A cryogenic cold head hangs through a vacuum port from this piece, which also carries the drive housing. Heights count up from the vessel face.

- Vessel: 120 mm port; 190 mm across; eight M8 on 172 mm, the first at 22.5° to X; flat seal land from 125 to 160 mm diameter.
- Steel cylinder tube: 82 mm bore, 85.5 mm outside at its end, top at 36 mm. Cold copper starts 104 mm below the face, so heat leak matters.
- No elastomer between helium and vacuum.
- Housing: flat underside at 50 mm; four M10 screws at X ±26.5, Y ±46 mm, reaching 12 mm in; renewable 83 × 2.5 mm O-ring.
- Rod guide: entering 20 mm from above, 81.9 mm wide over its top 10 mm and 81.4 mm below.
- 25 bar helium inside, no yield at 1.5 times; 10⁻⁸ mbar outside.
- 300 a year, in a shop that machines and vacuum-brazes.

The piece must hold helium, seal a vessel and keep a cold tube away from warm metal. I turn it from 304L, which suits high vacuum and furnace brazing, then drill and tap it.

The tube enters an 85.6 mm socket, with a 0.05 mm gap all round for braze. At proof pressure the gas pulls with 3.75 × π/4 × 82² = 19.8 kN. Over the 16 mm deep joint that is 19,800 / (π × 85.5 × 16) = 4.6 MPa in shear.

A stepped recess in the underside, 120 and then 94 mm wide, puts the socket's mouth 20 mm above the vessel face. The bare tube is then 124 mm long instead of 104, and leaks less heat. The recess stays inside the seal land.

The 154 mm collar leaves 9 mm to the centres of the M8 bolts, enough for their 13 mm heads. On top, a step 1.9 mm deep squeezes the 2.5 mm O-ring by 24% once the housing sits metal to metal. The M10 threads are 15 mm deep.

The part in OpenSCAD (millimetres):

```openscad
// Flange.

$fn = 192;

eps = 0.01;

// M10 threads
THREAD = 10;
PITCH = 1.5;
CORE = 8.5;
TAP_DEPTH = 15;

EDGE = 0.5;
BREAK = 0.3;  // the rims of the M8 holes are broken by so much
FLANGE_D = 190;
FLANGE_T = 10;
FLANGE_PCD = 172;
FLANGE_HOLE = 8.5;
COLLAR_D = 154;
COLLAR_H = 50;
RECESS_D = 120;
RECESS_H = 12;
MOAT_D = 94;
MOAT_H = 20;
BORE_1 = 82;
TUBE_1_END = 85.5;
BRAZE = 0.1;
FLANGE_SEAT = 36;
MAIN_GLAND_D = 88.4;
MAIN_GLAND_H = 1.9;
BOLTS = [for (x = [-26.5, 26.5], y = [-46, 46]) [x, y]];

// Half section as [diameter, z, chamfer]
FLANGE = [
    [RECESS_D, 0, EDGE],
    [FLANGE_D, 0, EDGE],
    [FLANGE_D, FLANGE_T, EDGE],
    [COLLAR_D, FLANGE_T],
    [COLLAR_D, COLLAR_H, EDGE],
    [MAIN_GLAND_D, COLLAR_H],
    [MAIN_GLAND_D, COLLAR_H - MAIN_GLAND_H],
    [BORE_1, COLLAR_H - MAIN_GLAND_H, EDGE],
    [BORE_1, FLANGE_SEAT],
    [TUBE_1_END + BRAZE, FLANGE_SEAT],
    [TUBE_1_END + BRAZE, MOAT_H],
    [MOAT_D, MOAT_H],
    [MOAT_D, RECESS_H, EDGE],
    [RECESS_D, RECESS_H]
];

// The corners of a half section as [radius, z], with its chamfers cut.
function chamfered(outline) =
    let (n = len(outline), points = [for (p = outline) [p[0] / 2, p[1]]])
    [for (k = [0 : n - 1])
        let (p = points[k], sides = [points[(k + n - 1) % n], points[(k + 1) % n]])
        each len(outline[k]) > 2
            ? [for (q = sides) p + (q - p) / norm(q - p) * outline[k][2]]
            : [p]];

module turned(outline) {
    rotate_extrude() polygon(chamfered(outline));
}

// Through hole in the flange, broken at both ends.
module flange_hole() {
    r = FLANGE_HOLE / 2;
    rotate_extrude() polygon([
        [0, -eps],
        [r + BREAK + eps, -eps],
        [r, BREAK],
        [r, FLANGE_T - BREAK],
        [r + BREAK + eps, FLANGE_T + eps],
        [0, FLANGE_T + eps]
    ]);
}

// Blind thread down from z = 0, drilled two pitches deeper.
module tapped() {
    drilled = TAP_DEPTH + 2 * PITCH;
    translate([0, 0, -TAP_DEPTH]) cylinder(d = THREAD, h = TAP_DEPTH + eps);
    translate([0, 0, -drilled]) cylinder(d = CORE, h = drilled);
}

difference() {
    turned(FLANGE);

    for (k = [0 : 7])
        rotate([0, 0, 22.5 + 360 * k / 8])
            translate([FLANGE_PCD / 2, 0, 0])
                flange_hole();

    for (p = BOLTS)
        translate([p[0], p[1], COLLAR_H])
            tapped();
}
```
